This part joins a 10-inch wheel to its axle. Taking the rim's mounting face as zero, the rim has a 60 mm pilot bore and four M10 bolts on a 110 mm circle. The axle is 25 mm in diameter with an 8 × 7 × 36 mm parallel key that stands 3 mm proud; its bearing's inner ring ends 36 mm behind zero, and a clamping washer sits 8 mm in front. A shaft seal for a 40 mm running surface lies 28 to 35 mm behind zero, in a 70 mm tube that ends at 27 mm. The wheel brings 1.4 kN upright, 1.1 kN sideways at 230 mm radius and 250 N·m of torque, or 600 N·m if it wedges alone, in wet grit. 300 a year.

Rim, seal, key and bearing all have to be concentric, so I turn the hub from 42CrMo4 and broach the keyway. It is 44 mm long and is clamped between bearing ring and end washer.

The key sets the material: 250 / 0.0125 = 20 kN on 28 × 3 mm of flank is 238 MPa, too much for mild steel. The 600 N·m of a wedged wheel give 571 MPa, nearly twice the 305 MPa at which normalised C45 yields, and the key's bevels of up to 0.4 mm raise that to 659 MPa. So the hub is quenched and tempered to a yield of at least 750 MPa, which leaves 14%; that case still has to be tested. It is rough-turned and bored first, since a 140 mm bar hardened whole yields at only about 550 MPa, and is finished and broached afterwards. The same steel and yield are asked of the designers of key and axle: the key bears the same 659 MPa, and the axle's keyway, 4 mm deep but with walls only 3.34 mm high on the round axle, 583 MPa. The 40 mm boss is also the seal's running surface, and keeps 3.7 mm of wall at the keyway's corners.

The flange is 136 mm across and 10 mm thick, with M10 threads for the wheel bolts. The side load tips the wheel with 253 N·m, about 1.6 kN a bolt; over 25 mm to the spigot, a 40 mm wide strip sees about 61 MPa. A 59.9 mm spigot centres the rim. A 2 mm fillet eases the step from boss to flange. Zinc protects it, but under the seal's lip wet grit would soon wear through the zinc and groove the soft steel. So where the seal runs, 28 to 35 mm behind zero, the boss is induction-hardened to 55 HRC, about 1 mm deep, and plunge-ground to Ra 0.2 to 0.8 µm. It is masked there for pickling and plating, which keeps off the zinc and the hydrogen that could crack so hard a ring, and the hub is baked afterwards.

The part in CadQuery (millimetres):

```python
"""Hub."""

import cadquery as cq

LEAD_IN = 0.5
STUD_CIRCLE, PILOT_D = 110, 60  # four M10
HUB_D, HUB_FLANGE, HUB_BOSS_D, HUB_BACK, HUB_NOSE = 136, 10, 40, -36, 8
AXLE_SEAT_D = 25
KEY = (8, 7, 36)  # DIN 6885 A
KEYWAY_TOP = 15.8

INNERMOST, OUTERMOST = cq.selectors.RadiusNthSelector(0), cq.selectors.RadiusNthSelector(-1)

# of 42CrMo4; the boss is hardened, ground and free of zinc from z = -35 to -28, where the seal runs
bore, pilot = AXLE_SEAT_D / 2, PILOT_D / 2 - 0.05
hub = (
    cq.Workplane("XZ")
    .polyline([
        (bore, HUB_BACK), (HUB_BOSS_D / 2, HUB_BACK), (HUB_BOSS_D / 2, -HUB_FLANGE), (HUB_D / 2, -HUB_FLANGE),
        (HUB_D / 2, 0), (pilot, 0), (pilot, HUB_NOSE), (bore, HUB_NOSE),
    ])
    .close()
    .revolve(360, (0, 0, 0), (0, 1, 0))
)

# root of the boss, then the ends of boss and nose
hub = hub.edges("%CIRCLE").edges(cq.selectors.RadiusNthSelector(1)).edges(">Z").fillet(2)
hub = hub.faces("<Z").edges(OUTERMOST).chamfer(1)
hub = hub.faces(">Z").edges(OUTERMOST).chamfer(1)

# lead-ins of the bore and the flange rim
hub = hub.faces("<Z or >Z").edges(INNERMOST).chamfer(LEAD_IN)
hub = hub.edges("%CIRCLE").edges(OUTERMOST).chamfer(LEAD_IN)

# keyway and stud holes
hub = (
    hub.copyWorkplane(cq.Workplane("XY", origin=(0, 0, HUB_NOSE)))
    .moveTo(KEYWAY_TOP / 2, 0)
    .rect(KEYWAY_TOP, KEY[0])
    .cutThruAll()
    .copyWorkplane(cq.Workplane("XY", origin=(0, 0, HUB_NOSE)))
    .polarArray(STUD_CIRCLE / 2, 45, 360, 4)
    .hole(10)
)

result = hub
```
